This is the long upper member on the front of a steel frame that stands over a pallet conveyor. It carries one end of four feeler shafts.

- The frame's top ring measures 1,650 x 1,200 mm outside. The cross members at both ends are 50 x 50 x 6 steel angle, with one flange on top and one outside.
- The legs, of the same angle, end 50 mm below the top, flush with the outside.
- Four shaft brackets lie against the outer face, centred at −500, −300, 280 and 620 mm from the rail's middle. Each takes four M6 screws from outside, at ±18 mm from its centre and 12 and 41 mm below the top.
- Each bracket brings up to 43 N, its own weight included.
- Dry hall; two rails a year.

The cross members and legs suggest the same 50 x 50 x 6 angle, in S235 so that it welds. It is sawn to 1,650 mm with both ends mitred at 45°. The top flanges then meet in one diagonal seam, and the outer faces run flush round the corner.

Strength isn't critical: four brackets at 43 N, all put at mid-span, give 172 × 1.65 / 4 = 71 N m, or about 20 MPa on a section modulus of 3.6 cm³.

The 16 bracket holes are tapped M6 straight into the outer flange. Its 6 mm wall gives one screw diameter of thread, so no nuts are needed behind. The upper holes pass 3 mm below the top flange's flat underside, but come out in the angle's 7 mm root radius, which reaches 13 mm below the top. With no nuts there that does no harm; they are drilled from outside and tapped right through. The lower ones keep 6 mm of steel to the edge. The rail is painted after welding, with the threads masked.

The part in FreeCAD (millimetres):

```python
"""Front top rail, from the middle of its outer top edge: X runs along it, Y points down and Z inboard."""

import FreeCAD as App
import Part
from FreeCAD import Vector

FRONT = -1
LENGTH = 1650
HEIGHT = 1000
ANGLE, ANGLE_T = 50, 6
UPPER_X, UPPER_Z = (-500, -300, 280, 620), 915
UPPER_TAIL = HEIGHT - UPPER_Z
UPPER_SCREWS = [(x * 18, z) for x in (-1, 1) for z in (44, 73)]


def drill(shape, points, way, d, depth):
    """Plain holes from each point along way; threads stand at their major diameter."""
    return shape.cut([Part.makeCylinder(d / 2, depth, p, way) for p in points])


def angle_section(x):
    """Rolled angle without its root and toe radii."""
    outline = [(0, 0), (ANGLE, 0), (ANGLE, ANGLE_T), (ANGLE_T, ANGLE_T), (ANGLE_T, ANGLE), (0, ANGLE), (0, 0)]
    return Part.Face(Part.makePolygon([Vector(x, y, z) for y, z in outline]))


def top_rail_holes(side):
    return [([Vector(-side * (x + u), UPPER_TAIL - v, 0) for x in UPPER_X for u, v in UPPER_SCREWS], Vector(0, 0, 1), 6)]


length = LENGTH
holes = top_rail_holes(FRONT)

rail = angle_section(-length / 2).extrude(Vector(length, 0, 0))

# Both ends mitred at 45 degrees, longest along the outer face
mitre = Part.makePolygon([
    Vector(-length / 2, 0, 0),
    Vector(-length / 2 + ANGLE, 0, ANGLE),
    Vector(length / 2 - ANGLE, 0, ANGLE),
    Vector(length / 2, 0, 0),
    Vector(-length / 2, 0, 0),
])
rail = rail.common(Part.Face(mitre).extrude(Vector(0, ANGLE, 0)))

for points, way, d in holes:
    rail = drill(rail, points, way, d, ANGLE_T)

result = rail.removeSplitter()
Part.show(result)
```
